- Seals the gap between a bath's steel deck and the removable plate that carries its pump and heater. It keeps vapour in the tank and spilled liquid out of the cabinet.
- Datum: centre of the deck's opening, which is 128 wide (x) and 88 long (y, rearward), in mm.
- The plate covers x = ±90, y = -57 to 123.
- Four M4 studs at (±82, -44) and (±82, 109) pull the plate down. A steel ring on each, 9 across and 1.5 high, sets the gap at 1.5.
- A cable gland stands on the deck at (58, 97). Its hexagon measures 20.8 over the corners.
- It meets vapour and splashes of water, glycol and silicone oil, with the bath at -20 to 200 °C, and ethanol when wiped.
- The plate comes off for service and goes back.
- Quantity: 2,000 a year.

Silicone oil and 200 °C decide the material. Silicone rubber would swell in the oil, so this is closed-cell FKM sponge. Being sponge, it closes under four small studs where solid rubber would need far more force.

The sheet is 2 mm thick. The steel rings stop the plate at 1.5 mm, a squeeze of 25%, however hard the nuts are tightened.

It is one flat piece, 180 × 179 mm, with a 128 × 88 mm window that matches the deck's opening. It also fills the area behind the opening, so the plate is supported back to its rear studs and the cable passage is sealed all round. The front strip is the narrowest side of the window, at 12.5 mm.

Holes of 9.2 mm fit round the rings, and a 24 mm hole clears the gland. The thinnest web, between a ring's hole and the outer edge, is 3.4 mm, enough to cut cleanly with a steel-rule die.

The model, in OpenSCAD:

```openscad
// Head gasket. The origin is the middle of the window's front edge, 44 mm
// in front of the datum, and halfway through the sheet; y points rearward.

$fn = 96;

GASKET_T = 2;
STOP_D = 9;
WELL_W = 128;
WELL_L = 88;
WELL_Y = 44;
PLATE_W = 180;
PLATE_Y0 = -13;
PLATE_Y1 = 167;
HEAD_STUDS = [for (x = [-82, 82], y = [0, 153]) [x, y]];
CABLE_AT = [58, 141];
GLAND_ROOM = 24;

module rounded_rectangle(w, l, r) {
    offset(r = r)
        square([w - 2 * r, l - 2 * r], center = true);
}

module holes(places, d, depth) {
    for (p = places)
        translate(p)
            cylinder(d = d, h = 2 * depth, center = true);
}

difference() {
    linear_extrude(height = GASKET_T, center = true)
        difference() {
            translate([0, (PLATE_Y0 + PLATE_Y1) / 2])
                rounded_rectangle(PLATE_W, PLATE_Y1 - PLATE_Y0 - 1, 2);
            translate([0, WELL_Y])
                rounded_rectangle(WELL_W, WELL_L, 6);
        }
    holes(HEAD_STUDS, STOP_D + 0.2, GASKET_T);
    holes([CABLE_AT], GLAND_ROOM, GASKET_T);
}
```
